Left half of the lower shell of a robot's head; a mirrored half closes the other side. Datum: the head's centre, on the tilt axis, which runs through the ears.

- The head's inner frame already stands on the neck when this part goes on.
- The frame's ear pad is a flat 68.5 mm out, with holes for 2.9 mm screws on a 43 mm circle at 45°. A flat-backed ear ring, 82 mm across, clamps the shells from 71 mm out. Keep 24 mm clear in the middle.
- The upper shell ends on a line through the tilt axis that falls 6° to front and rear.
- Seen along a line rising 22°, the visor's lower edge arcs from 42 mm below centre to 20.5 at the ears. The visor's outside radius is 82 mm.
- Inside, a fixed neck cover of 71 mm radius must stay clear as the head tilts 10° down and 25° up. It closes the gap under the head, ends 22 mm below centre at its top, and is cut flat 53.5 mm out at both sides.
- Indoors, light handling, 50 a year.

The neck is in place first, so the chin cannot slip over it as a ring. It is split down the middle, and each half comes in from its side.

Printed PA12 suits 50 a year: the ear flat, the visor's edge and the ball would otherwise need a mould with several draws. The wall is 2.5 mm, exactly the space between ear pad and ear ring, so the ring's screws clamp it without a boss. Two of the four screws pass through this half, with half of the 24 mm hole.

Below the visor the outside steps in from 82 to 76 mm radius. The inside is then 73.5, which leaves 2.5 mm to the neck cover at any tilt, since both are balls about the head's centre, which lies on the tilt axis. The shell ends 48 mm below centre, where a 114 mm bore squares off its thin edge. That edge runs plain across the front. A notch there, 32 mm wide and 20 high, would be a finger trap: with the head 25° up, the notch's top would stand 25 mm above the neck cover, and the hole would shut as the head comes down. The plain edge opens only 5 mm at that tilt. Seams are set back 0.2 mm.

The part in build123d (millimetres):

```python
"""Chin left."""

import math
from functools import cache
from build123d import *

SEAM = 0.2  # half the gap between two shells
HEAD_R, HEAD_WALL, CHIN_R, CHIN_Z, HEAD_SPLIT = 82, 2.5, 76, -48, 6
VISOR_RISE, VISOR_HALF, VISOR_END = 22, 42, 21
CHIN_BORE, CHIN_EAR_D = 114, 68  # the chin's walls end square, round the neck and under the ear rings
EAR_R = 41
EAR_X = 71
HOOD_NOTCH_Y, HOOD_NOTCH_R = 46, 19  # in the visor
CUP_SCREW_Y = 21.5
EAR_PCD = 2 * CUP_SCREW_Y
CLEAR = {2.2: 2.5, 2.5: 2.9, 2.9: 3.3, 3: 3.4, 4: 4.5, 5: 5.5, 6: 6.6}  # clearance holes
HANGING = (Align.CENTER, Align.CENTER, Align.MAX)


def sin(degrees):
    return math.sin(math.radians(degrees))


def cos(degrees):
    return math.cos(math.radians(degrees))


def tan(degrees):
    return math.tan(math.radians(degrees))


def ring_of(pcd, count, z=0.0, start=45):
    return [Pos(pcd / 2 * cos(start + 360 * k / count), pcd / 2 * sin(start + 360 * k / count), z) for k in range(count)]


def prism(sketch, start, end, plane=Plane.XY):
    """The sketch, laid on plane and drawn out from start to end along its normal."""
    return Solid.extrude(plane.offset(start) * sketch.face(), plane.z_dir * (end - start))


def rod(d, start, end):
    return Solid.make_cylinder(d / 2, end - start, Plane.XY.offset(start))


def turned(profile):
    """A body of revolution about z. Corners are (r, z); (r, z, radius) is reached by an arc."""
    with BuildPart() as body:
        with BuildSketch(Plane.XZ):
            with BuildLine():
                for a, b in zip(profile, profile[1:] + profile[:1]):
                    if len(b) > 2:
                        RadiusArc(a[:2], b[:2], b[2])
                    else:
                        Line(a[:2], b)
            make_face()
        revolve(axis=Axis.Z)
    return body.part


def bore(places, d, depth):
    """Plain holes, down from each place, in the part that is being built."""
    with Locations(*places):
        Cylinder(d / 2, depth, align=HANGING, mode=Mode.SUBTRACT)


SIDEWAYS = Plane.YZ.location  # z along x, x along y, y along z
SIDES = [SIDEWAYS, Rot(0, 0, 180) * SIDEWAYS]
VISOR = Rot(90 - VISOR_RISE, 0, 0)  # z through the middle of the visor


def visor_sketch(grow=0.0, reach=EAR_X - SEAM):
    """The visor seen square on, with the notch for the camera's hood; it runs from ear ring to ear ring."""
    with BuildSketch() as visor:
        with BuildLine():
            x, end, half = EAR_X - 1 + grow, VISOR_END + grow, VISOR_HALF + grow
            radius = (x * x + (half - end) ** 2) / (2 * (half - end))
            tip = half - radius + math.sqrt(radius ** 2 - reach ** 2)
            ThreePointArc((-reach, tip), (0, half), (reach, tip))
            Line((reach, tip), (reach, -tip))
            ThreePointArc((reach, -tip), (0, -half), (-reach, -tip))
            Line((-reach, -tip), (-reach, tip))
        make_face()
        with Locations((0, HOOD_NOTCH_Y)):
            Circle(HOOD_NOTCH_R - grow, mode=Mode.SUBTRACT)
    return visor.sketch


EAR_SCREWS = ring_of(EAR_PCD, 4)


def above_chin(gap):
    """All that lies above the seam between helmet and chin."""
    with BuildSketch() as side:
        drop = 120 * tan(HEAD_SPLIT)
        Polygon((-120, gap - drop), (0, gap), (120, gap - drop), (120, 120), (-120, 120), align=None)
    return prism(side.sketch, -100, 100, Plane.YZ)


def visor_room(seat):
    """The visor's opening, down to seat; it runs out under both ear rings."""
    return (VISOR * prism(visor_sketch(SEAM, EAR_X + 1), 10, 100)).cut(seat)


def ear_holes():
    bore([side * Pos(0, 0, EAR_X) for side in SIDES], 24, HEAD_WALL)
    bore([side * p * Pos(0, 0, EAR_X) for side in SIDES for p in EAR_SCREWS], CLEAR[2.9], HEAD_WALL)


def chin_body(inset):
    """Under the visor's lip the head steps in to a smaller ball, from which the ears stand out."""
    big, small = HEAD_R - inset, CHIN_R - inset
    lip, neck = 10.5 - inset / 2, 17.5 - inset / 2
    with BuildPart() as body:
        add(turned([(0, 0.5 + inset), (big, 0.5 + inset), (big * cos(lip), -big * sin(lip), big), (small * cos(neck), -small * sin(neck)), (0, -small, small)]).rotate(Axis.Z, 180))
        add(SIDEWAYS * rod(2 * (EAR_R - 0.5 - inset), 0, EAR_X))
        with Locations((EAR_X - inset, 0, 0)):
            Box(100, 200, 200, align=(Align.MIN, Align.CENTER, Align.CENTER), mode=Mode.SUBTRACT)
    return body.part


@cache
def make_chin_left():
    with BuildPart() as chin:
        add(chin_body(0))
        add(above_chin(-SEAM), mode=Mode.SUBTRACT)
        add(chin_body(HEAD_WALL), mode=Mode.SUBTRACT)
        add(visor_room(SIDEWAYS * rod(CHIN_EAR_D, -HEAD_R, HEAD_R)), mode=Mode.SUBTRACT)
        split(bisect_by=Plane.YZ.offset(SEAM))  # two halves close round the neck
        split(bisect_by=Plane.XY.offset(CHIN_Z))
        bore([Pos(0, 0, CHIN_Z + HEAD_WALL)], CHIN_BORE, 2 * HEAD_WALL)  # the edge stays plain: a notch in front would trap a finger
        ear_holes()
    return chin.part


result = make_chin_left()
```
